A gloved or wet hand lifts a 350 N equipment case by this soft cover on the bar of a folding handle, outdoors from -25 to +70 °C. The handle is glass-filled polypropylene: its arms are 110 mm apart, 22 mm thick and 28 mm high where they meet the bar, and the bar itself is 23 x 17 mm with round ends to its section and three lengthwise grooves in each flat side, 3 mm wide and 6.5 mm apart, down to a 3.5 mm web. The cover must not turn or creep along the bar, nor stand proud of the arms; 3,000 are needed a year.

A sleeve pushed over the bar could turn, and the arms block its way on, so I mould the grip straight onto the handle in a thermoplastic elastomer of a grade that bonds to polypropylene.

The outside is 27.4 x 21.4 mm with round edges. That leaves 2.2 mm of elastomer all round the bar and keeps the surface 0.3 mm below the arms, so that the second mould can shut on a clean step.

The elastomer also fills the six grooves. These tongues key it against turning, and the arms at both ends keep it from creeping. Over a 90 mm wide hand, 350 N on the 21.4 mm face is about 0.18 MPa, which is soft enough to carry a short way.

The model, in OpenSCAD:

```openscad
// Grip.

$fn = 96;

RIB_DRAFT = 0.5;
HANDLE_DROP = 92;
ARM_IN = 55;
ARM_T = 22;
ARM_WALL = 3.5;
GRIP_H = 28;
GRIP_SKIN = 2.5;
GRIP_STEP = 0.3;
KEY_W = 3;  // grooves core the bar out and key the grip to it
KEY_PITCH = 6.5;

drop = HANDLE_DROP;
web = ARM_WALL / 2;
half = ARM_T / 2;

// upright slot, length over its round ends
module slot(length, width) {
    hull()
        for (s = [-1, 1])
            translate([0, s * (length - width) / 2])
                circle(d = width);
}

module groove() {
    offset(r = 1) offset(delta = -1)
        polygon([
            [web, -KEY_W / 2],
            [half, -KEY_W / 2 - 0.3],
            [half, KEY_W / 2 + 0.3],
            [web, KEY_W / 2]
        ]);
}

module key() {
    groove();
    mirror([1, 0]) groove();
}

// the bar of the handle, grooved under the grip
module bar() {
    difference() {
        slot(GRIP_H - 2 * GRIP_SKIN, ARM_T - 2 * GRIP_SKIN);
        for (k = [-1, 0, 1])
            translate([0, k * KEY_PITCH]) key();
    }
}

// the ends of the grip lie against the drafted arms
end = ARM_IN + half * tan(RIB_DRAFT);

module between_arms() {
    linear_extrude(height = 2 * GRIP_H, center = true)
        polygon([
            [0, ARM_IN], [half, end], [half, -end],
            [0, -ARM_IN], [-half, -end], [-half, end]
        ]);
}

module grip() {
    translate([0, 0, -drop])
        intersection() {
            rotate([90, 0, 0])
                linear_extrude(height = 2 * (ARM_IN + 0.5), center = true)
                    difference() {
                        slot(GRIP_H - 2 * GRIP_STEP, ARM_T - 2 * GRIP_STEP);
                        bar();
                    }
            between_arms();
        }
}

grip();
```
